Each of a drone's two landing legs swings by 80° about a pivot, and this is the pivot's axle. It passes through two 3 mm cheeks whose inner faces are 28 mm apart, with 8 mm H7 holes. Between them the leg turns on two flanged plain plastic bushes of 8 mm bore, whose sleeves, without the flanges, have their middles 9.65 mm either side of the centre. A hard landing on one end of the skid loads the worse cheek with 980 N. The axle must not wander out, and has to come out for service with a hand tool. It works outdoors in dry air; 120 a year.

Bending decides whether this axle lasts. The cheek's middle is 15.5 mm from the centre and the bush sleeve's 9.65 mm, so 980 N works on a lever of 5.85 mm. Over about 48 mm³ that makes 120 MPa. Stainless 303 yields at 205 MPa even when annealed, it doesn't rust, and it turns well, so no hardening is needed.

The shank is 7.98 mm, which slides into the H7 holes with little play. It is 34 mm long, just the width over both cheeks. At one end a 12 mm head, 1.5 mm thick, stops against the cheek. The other end has an M4 thread 7 mm deep, for a screw and a wide washer that reaches over the hole's edge. Medium threadlocker keeps the screw from shaking loose. Undo that screw and the pin pulls out by its head. A plain round head would give no hold, and the pin could turn with the screw; so the head has a screwdriver slot across its face, 1.2 mm wide and 0.8 mm deep. A 0.4 mm chamfer leads it through the bushes.

The part in CadQuery (millimetres):

```python
"""Leg pin. z = 0 is the head's underside, on the cheek's outer face; the centre between the cheeks lies at z = -17."""

import cadquery as cq

PITCH = {2: 0.4, 2.5: 0.45, 3: 0.5, 4: 0.7}
PIVOT_PLAY = 0.02
PIN_THREAD = 7
CHEEK_Y = 14
CHEEK_T = 3
LEG_PIN_D = 8
LEG_PIN_HEAD = 12
LEG_PIN_SCREW = 4
HEAD_SLOT = (1.2, 0.8)  # width and depth; a screwdriver holds the pin here while the end screw is turned


def tapped(plane, d, depth):
    """Blind threads, with the core hole three pitches deeper."""
    thread = cq.Workplane(plane).circle(d / 2).extrude(depth)
    core = cq.Workplane(plane).circle((d - PITCH[d]) / 2).extrude(depth + 3 * PITCH[d])
    return thread.union(core)


def pivot_profile(d, head, length):
    r = (d - PIVOT_PLAY) / 2
    return [(0, 1.5), (head / 2 - 0.5, 1.5), (head / 2, 1), (head / 2, 0), (r, 0), (r, 0.4 - length), (r - 0.4, -length), (0, -length)]


LEG_PIN_L = 2 * (CHEEK_Y + CHEEK_T)
d = LEG_PIN_D
head = LEG_PIN_HEAD
length = LEG_PIN_L
end_screw = LEG_PIN_SCREW

pin = (
    cq.Workplane("XZ")
    .polyline(pivot_profile(d, head, length))
    .close()
    .revolve(360, (0, 0, 0), (0, 1, 0))
)
pin = pin.cut(tapped(cq.Plane.XY(origin=(0, 0, -length)), end_screw, PIN_THREAD))

# the head's face
slot = cq.Workplane("XY", origin=(0, 0, 1.5)).rect(head + 1, HEAD_SLOT[0]).extrude(-HEAD_SLOT[1])
pin = pin.cut(slot)

result = pin
```
